Two folding blades have to be carried on a drone motor that turns at up to 5,800 rpm with 2.5 N m. Design the hub between them; 200 are needed a year.

Below, it sits on the motor's flat boss: a pilot of 11 mm diameter, 2.5 mm high, and four M3 threads, 4 mm deep, on a 19 mm circle. Above, each blade turns on a shoulder screw 22 mm from the axis. Its shoulder is 6 mm across and 12 mm long, with an M5 thread that reaches 9.5 mm beyond. The blade's eye is 5 mm thick and 21 mm across, with a 0.5 mm washer on each side. A 3 mm cap over both blades ties the screws' upper ends together.

Each blade pulls outward with 1.2 kN. When folding, the blades sweep over the hub's top face. The propeller is balanced off the motor and then screwed on as a unit.

The pull of 1.2 kN is shared between hub and cap, about 640 N here. An M5 thread alone would take it in bending at its root, so the 6 mm shoulder is sunk 1.9 mm into a 6.03 mm seat: 640 / (6 x 1.9) = 56 MPa. That suits 7075-T6.

The hub is 11.5 mm thick. Below the seat 9.6 mm remains for the screw's 9.5 mm of thread, so nothing presses on the motor.

The motor screws are M3 x 10. They seat 6 mm above the boss and use its 4 mm of thread. Their heads end 2.5 mm under the top face, clear of the folding blades.

In plan it is a 28 mm disc round the screws, narrowing to 8 mm radii round the pivots. It is milled from flat bar. The 11.1 mm pilot bore and both pivot holes are cut in one set-up, because any difference in the pivots' radius is imbalance.

The part in FreeCAD (millimetres):

```python
"""Propeller hub."""

import math
import FreeCAD as App
import Part
from FreeCAD import Vector

CLEAR = {2: 2.4, 3: 3.4, 4: 4.5, 5: 5.5}
SHAFT_HEAD = (11, 2.5)
PROP_BOLTS = 19
HINGE_R = 22
HINGE_THREAD = (5, 9.5)
HINGE_SEAT = 1.9
HINGE_HOLE = 6.03
PROP_HUB_T = 11.5
PROP_HUB_D = 28
PROP_END_R = 8
PROP_SCREW_SEAT = 6


def polar(radius, angle, about=(0, 0)):
    return Vector(about[0] + radius * math.cos(math.radians(angle)), about[1] + radius * math.sin(math.radians(angle)), 0)


def ring_of(radius, count, start=0):
    return [polar(radius, start + k * 360 / count) for k in range(count)]


def arc(radius, start, end, about=(0, 0)):
    return Part.Arc(polar(radius, start, about), polar(radius, (start + end) / 2, about), polar(radius, end, about)).toShape()


def outline():
    """The hub circle, an end circle on each side and the bands that lie round them."""
    ra, rb = PROP_HUB_D / 2, PROP_END_R
    right, left = (HINGE_R, 0), (-HINGE_R, 0)
    lean = math.degrees(math.acos((ra - rb) / HINGE_R))
    return Part.Wire([
        arc(rb, -lean, lean, right),
        Part.makeLine(polar(rb, lean, right), polar(ra, lean)),
        arc(ra, lean, 180 - lean),
        Part.makeLine(polar(ra, 180 - lean), polar(rb, 180 - lean, left)),
        arc(rb, 180 - lean, 180 + lean, left),
        Part.makeLine(polar(rb, 180 + lean, left), polar(ra, 180 + lean)),
        arc(ra, 180 + lean, 360 - lean),
        Part.makeLine(polar(ra, -lean), polar(rb, -lean, right)),
    ])


def counterbore(at, radius, seat_radius, seat_depth):
    """Through hole with a seat sunk from the top of the hub."""
    hole = Part.makeCylinder(radius, PROP_HUB_T, at)
    seat = Part.makeCylinder(seat_radius, seat_depth, at + Vector(0, 0, PROP_HUB_T - seat_depth))
    return hole.fuse(seat)


hub = Part.Face(outline()).extrude(Vector(0, 0, PROP_HUB_T))
hub = hub.cut(Part.makeCylinder(SHAFT_HEAD[0] / 2 + 0.05, PROP_HUB_T))
for p in ring_of(HINGE_R, 2):
    hub = hub.cut(counterbore(p, HINGE_THREAD[0] / 2, HINGE_HOLE / 2, HINGE_SEAT))
for p in ring_of(PROP_BOLTS / 2, 4, 45):
    hub = hub.cut(counterbore(p, CLEAR[3] / 2, 3, PROP_HUB_T - PROP_SCREW_SEAT))

result = hub.removeSplitter()
Part.show(result)
```
